- A gold-coloured pointer that steps 6 degrees every second on a wall clock.
- Datum: the hand's axis, with its back face at z = 0.
- It is carried by a brass cap: a 2.5 mm stem passes through the hand, a 6.5 mm head lies on its front, and the stem's end is spread to 3.3 mm behind it.
- The movement gives only 0.15 N mm at this axis.
- Minute marks lie 79 to 84 mm from the axis at twelve; raised numerals start at 93.9 mm and cross the hand's plane.
- The minute hand's face is at z = -4.0 and the cover pane at z = 9.0.
- Needed: 200,000 a year, for indoor use.

With 0.15 N mm to drive it, weight and balance decide the shape. The hand is blanked from aluminium 1050-H14 only 0.38 mm thick and anodised gold.

The pointer reaches 88 mm, past the marks at twelve and about 6 mm short of the numerals. It tapers from 1.6 to 1.1 mm; the tip is still nearly three thicknesses wide, which suits a blanking punch.

A tail 29 mm long and 3.6 mm wide partly balances it. The unbalance falls from 0.049 to 0.035 N mm, under a quarter of the drive.

The 2.65 mm hole clears the stem by 0.15 mm and is small enough for the 3.3 mm spread end to hold. A 7.5 mm hub shows 0.5 mm all round the cap's head.

The model, in CadQuery:

```python
"""Second hand."""

import cadquery as cq

SECOND_T = 0.38
TIP_R = 0.3
SECOND_REACH, SECOND_ROOT_W, SECOND_TIP_W, SECOND_HUB = 88, 1.6, 1.1, 7.5
TAIL, TAIL_W, TAIL_NECK, TAIL_FLARE = 29, 3.6, 9, 2
STEM_HOLE = 2.65

side = [(TAIL_W / 2, -TAIL), (TAIL_W / 2, -TAIL_NECK - TAIL_FLARE), (SECOND_ROOT_W / 2, -TAIL_NECK),
        (SECOND_ROOT_W / 2, 0), (SECOND_TIP_W / 2, SECOND_REACH)]
hub = cq.Workplane("XY").circle(SECOND_HUB / 2).extrude(SECOND_T)
hand = (
    cq.Workplane("XY")
    .polyline(side + [(-x, y) for x, y in reversed(side)])
    .close()
    .extrude(SECOND_T)
    .union(hub)
    .edges("|Z")
    .filter(lambda e: abs(e.Center().y) > 1)
    .fillet(TIP_R)
    .faces(">Z")
    .workplane(origin=(0, 0, 0))
    .hole(STEM_HOLE)
)

result = hand
```
